Two angular-contact bearings, 8 × 22 × 7 mm, sit one on the other in a bore and hold a robot's ball screw. Their outer rings must be clamped down against the shoulder below, or the screw will shift when the lift reverses. Peak thrust is 450 N either way.

Take the screw's axis and the upper bearing's top face as datum. That face stands 0.3 mm above the block around it. The block has two M3 threads, 14.5 mm either side of the axis.

A pulley turns directly above. Its Ø13 boss stands on the inner ring. At 3 mm height it widens to a Ø20 hub, and at 9 mm to a Ø27 flange. The outer ring's face runs from about Ø18 to Ø22; nothing fixed may touch the inner ring or the pulley.

It runs dry, under a cover. 1,200 a year.

The clamp has to press on a narrow ring and pull from two screws, so it is an oval flange: a Ø26 ring with two ears. It is laser-cut from 3.04 mm S700MC and blackened.

The 19 mm hole leaves the inner ring and the pulley's boss free and still overlaps the outer ring by 1.5 mm all round. Because the bearing stands 0.3 mm proud, the ears hang just clear of the block and the screws' whole pull goes into the ring. At 0.4 N m an M3 screw pulls about 0.4/(0.2×0.003) = 670 N. Two give 1.3 kN, well above the 450 N thrust.

DC01 is too soft for that pull. Each screw stands 3.5 mm outside the bearing's edge, so 670 N bends the ring with at least 2.3 N m. Across the middle, the ring's two sides have a section modulus of only 7.2 mm³ together: that makes 325 MPa or more, and DC01 yields at 280 MPa at most. The ring would bend and the ears sink toward the block, which could then take part of the pull. So the sheet is S700MC, which yields at 700 MPa. At worst the bearing presses back evenly all round; the lever is then 8 mm and the moment 5.4 N m. That is about 740 MPa, so the surface would just yield, but with a plastic modulus of 12.4 mm³ the two sides carry 8.7 N m before the ring folds.

The sheet is as thick as the room under the pulley's hub, so the hub would rub. A milled recess, Ø22 and 1.2 mm deep, gives it clearance, while the ears keep their full thickness. The screw heads end about 3 mm below the pulley's flange.

CAD program (build123d, mm):

```python
"""Bearing retainer."""

import math
from types import SimpleNamespace as Sizes
from build123d import *

BLADE_Y = 55  # y of the ball screw's axis in the robot arm's own frame; it places the block's screws and dowel, not this part
CLEAR = {3: 3.4, 4: 4.5, 5: 5.5, 6: 6.6, 8: 9, 10: 11}


def ring_of(d, count, start=0.0, centre=(0, 0)):
    turns = [math.radians(start + 360 * k / count) for k in range(count)]
    return [(centre[0] + d / 2 * math.cos(t), centre[1] + d / 2 * math.sin(t)) for t in turns]


def polar(r, angle, centre=(0, 0)):
    return ring_of(2 * r, 1, angle, centre)[0]


def astride(xs, half):
    return [(x, BLADE_Y + side * half) for x in xs for side in (1, -1)]


SCREW_BEARING = (8, 22, 7)
BLOCK = Sizes(rear=108, half=22, r=30, waist=9, corner=4, high=21, spigot=3, head=7.5, head_deep=2, screws=astride((113, 147), 16.5), dowel=(113, BLADE_Y), sleeve_seats=(-1, 12.8), screw_land=19, sleeve_land=29, nut_room=(23, 5))
RETAINER = Sizes(t=3.04, d=26, ear=4.5, screws=ring_of(29, 2), tap=9.5, gap=0.3, recess=22, recess_deep=1.2)
BLOCK.screw_seats = [BLOCK.high + RETAINER.gap - count * SCREW_BEARING[2] for count in (2, 1)]
HANG = (Align.CENTER, Align.CENTER, Align.MAX)
ORIGIN = [(0, 0)]
CUT = Mode.SUBTRACT


def over(points, z):
    """Places on a face that looks up."""
    return Locations(*[(x, y, z) for x, y in points])


def hole(d, depth):
    Cylinder(d / 2, depth, align=HANG, mode=CUT)


def retainer_blank():
    """An oval flange: a ring with two ears."""
    r = RETAINER
    reach = r.screws[0][0]
    turn = math.degrees(math.acos((r.d / 2 - r.ear) / reach))
    flank = [polar(r.ear, turn, (reach, 0)), polar(r.d / 2, turn)]
    upper = flank + [(-x, y) for x, y in reversed(flank)]
    with BuildSketch() as sketch:
        Polygon(*upper, *[(x, -y) for x, y in reversed(upper)], align=None)
        Circle(r.d / 2)
        with Locations(*r.screws):
            Circle(r.ear)
            Circle(CLEAR[3] / 2, mode=CUT)
        Circle(BLOCK.screw_land / 2, mode=CUT)
    return sketch.sketch


with BuildPart() as part:
    extrude(retainer_blank(), RETAINER.t)  # S700MC sheet: DC01 would bend under the screws' pull
    with over(ORIGIN, RETAINER.t):
        hole(RETAINER.recess, RETAINER.recess_deep)

result = part.part
```
